Thirty-eight magnets turn around a motor's fixed core, and this ring holds them from outside, closes their magnetic circuit and passes 51.2 N m to an aluminium cap. From the airframe face (z = 0), the magnets, 9 mm wide with outer faces at radius 69.95, stand from z = 14 to 43.4; the cap offers a 141.1 mm spigot from z = 44.9 to a shoulder at z = 51.5, with six radial M2 threads at z = 47.8, every 60° from 30°, for countersunk screws with 4.48 mm heads; a fixed skirt 144 mm across ends at z = 11. It turns at 3,640 rpm in air from -20 °C, no 2.5 mm probe may pass the skirt, the whole motor must stay within 160 mm, and 500 are needed each year.

The ring has to carry flux, so it is steel: S355, turned and bored from seamless tube in one chucking, then drilled and painted.

The bore is 140, which leaves 0.05 for glue behind the magnets. The outside is 144.6. The 2.3 mm wall takes half of each magnet's flux, an estimated 1.8 T; a thinner one would saturate further. Magnets inside a ring are pressed into it as it spins, so the glue isn't pulled.

At the top the bore opens to 141 and is shrunk on the spigot with 0.1 of interference. Cooling to -20 °C takes away 0.065, so it stays tight. Six M2 screws are a second hold: alone, they would see 121 N each at peak torque. Their heads sit 0.1 below the surface.

The ring runs from z = 12 to the cap's shoulder at 51.5. The 1 mm left above the skirt keeps the probe out.

The model, in build123d:

```python
"""Rotor ring."""

from build123d import *

MOTOR_D = 144.6
EDGE, LEAD_IN = 0.3, 0.5
CLEARANCE = {2: 2.4, 3: 3.4, 4: 4.5, 6: 6.6}  # ISO 273 medium
SCREW_SUNK = 0.1
SHEETS = 84
SHEET_T = 0.35
STACK_Z = 14
STACK_H = SHEETS * SHEET_T
STACK_TOP = STACK_Z + STACK_H
RING_BORE, RING_SEAT_D, RING_Z, RING_TOP = 140, 141, 12, 51.5  # the wall behind the magnets carries 1.8 T
RING_SCREWS = 6
RING_M = 2
RING_SCREW_L = 5
RING_HEAD = 4.48
RING_SCREW_Z = 47.8
SPIGOT_Z = STACK_TOP + 2 * LEAD_IN


def half_section(*corners):
    """Half of a turned section. A corner is (diameter, z), with a chamfer as third value, or a radius if that is negative."""
    with BuildSketch() as section:
        Polygon(*[(d / 2, z) for d, z, *_ in corners], align=None)
        for d, z, size in (corner for corner in corners if len(corner) == 3):
            corner = section.vertices().sort_by_distance((d / 2, z))[0]
            chamfer(corner, size) if size > 0 else fillet(corner, -size)
    return Plane.XZ * section.sketch


def ring_screw_places():
    """On the ring's outside, each with its z pointing outward."""
    return [Rot(0, 0, (k + 0.5) * 360 / RING_SCREWS) * Location((MOTOR_D / 2, 0, RING_SCREW_Z), (0, 90, 0)) for k in range(RING_SCREWS)]


RING_INSIDE = [(RING_SEAT_D, RING_TOP, EDGE), (RING_SEAT_D, SPIGOT_Z), (RING_BORE, SPIGOT_Z - LEAD_IN), (RING_BORE, RING_Z, EDGE)]

with BuildPart() as yoke:
    revolve(half_section(*RING_INSIDE, (MOTOR_D, RING_Z, EDGE), (MOTOR_D, RING_TOP, EDGE)), Axis.Z)
    with Locations(*[place * Pos(0, 0, LEAD_IN) for place in ring_screw_places()]):
        CounterSinkHole(CLEARANCE[RING_M] / 2, RING_HEAD / 2 + SCREW_SUNK + LEAD_IN, RING_SCREW_L, counter_sink_angle=90)

result = yoke.part
```
